- Twenty-four a year, four in each robot.
- The part holds two plates apart beside servos whose cases are 35 mm high. The plates must clamp case and spacer alike.
- Two serve in the pelvis and two in the chest; they should be interchangeable.
- Plates: clearance holes of 3.2 mm for M3 screws at both ends. The screws enter the part by up to 7 mm.
- Room: in the chest, the face of a nut stands 4 mm from the part's axis.
- Load: at worst one of them takes the whole 100 N when the robot is snatched up by hand.
- Dry, indoors, with the shaking of a walking robot.

The servo fixes the length at 35 mm; the diameter is free up to the nut, 4 mm from the axis. A 7 mm bar clears it by 0.5 mm and leaves a 2 mm wall round an M3 thread.

That is ample. Over the threaded section, 100 N / 31 mm² is about 3 MPa in 6061-T6. The bar's thickness serves the seat: each end bears on its plate with a 1.6 mm ring between clearance hole and chamfer.

It is sawn from bar, and both ends are faced to length and tapped. Facing matters most, since a short post would leave the servo's case to take all the clamping. The threads are 9 mm deep, 2 mm more than the longest screw needs, and the two core holes do not meet. Both ends are alike, with a 0.3 mm chamfer, so the post fits either way up in pelvis or chest.

The model, in build123d:

```python
"""Post. A spacer as long as a servo's case is high"""

from math import radians, tan
from build123d import *

Z = Vector(0, 0, 1)
PITCH = {2: 0.4, 2.5: 0.45, 3: 0.5}
LEAD_IN = 0.3
SERVO_H = 35
POST_D = 7
ROD_THREAD = 9


def rounded(points, radius):
    """A polygon with round corners; a third number at a point is that corner's own radius."""
    corners = [p[:2] for p in points]
    if sum(a[0] * b[1] - a[1] * b[0] for a, b in zip(corners, corners[1:] + corners[:1])) < 0:
        corners.reverse()
    with BuildSketch() as shape:
        Polygon(*corners, align=None)
        for p in points:
            if r := p[2] if len(p) > 2 else radius:
                fillet(shape.vertices().sort_by_distance((*p[:2], 0))[0], r)
    return shape.sketch


def turned(points):
    """A solid of revolution about z, from (radius, z)."""
    with BuildPart() as solid:
        revolve(Plane.XZ * rounded(points, 0), Axis.Z)
    return solid.part


def drilled_depth(d, depth):
    return depth + 3 * PITCH[d]


def tapped(d, depth):
    """A blind thread from z = 0 downward, with its deeper core hole and the drill's point."""
    core, end = (d - PITCH[d]) / 2, drilled_depth(d, depth)
    return turned([(0, 0), (d / 2, 0), (d / 2, -depth), (core, -depth), (core, -end), (0, -end - core * tan(radians(31)))])


def mouth(origin, outward):
    return Plane(origin, z_dir=outward).location


d = POST_D
length = SERVO_H

with BuildPart() as bar:
    Cylinder(d / 2, length, align=(Align.CENTER, Align.CENTER, Align.MIN))
    chamfer(bar.edges().filter_by(GeomType.CIRCLE), LEAD_IN)
    with Locations(mouth((0, 0, 0), -Z), mouth((0, 0, length), Z)):
        add(tapped(3, ROD_THREAD), mode=Mode.SUBTRACT)

result = bar.part
```
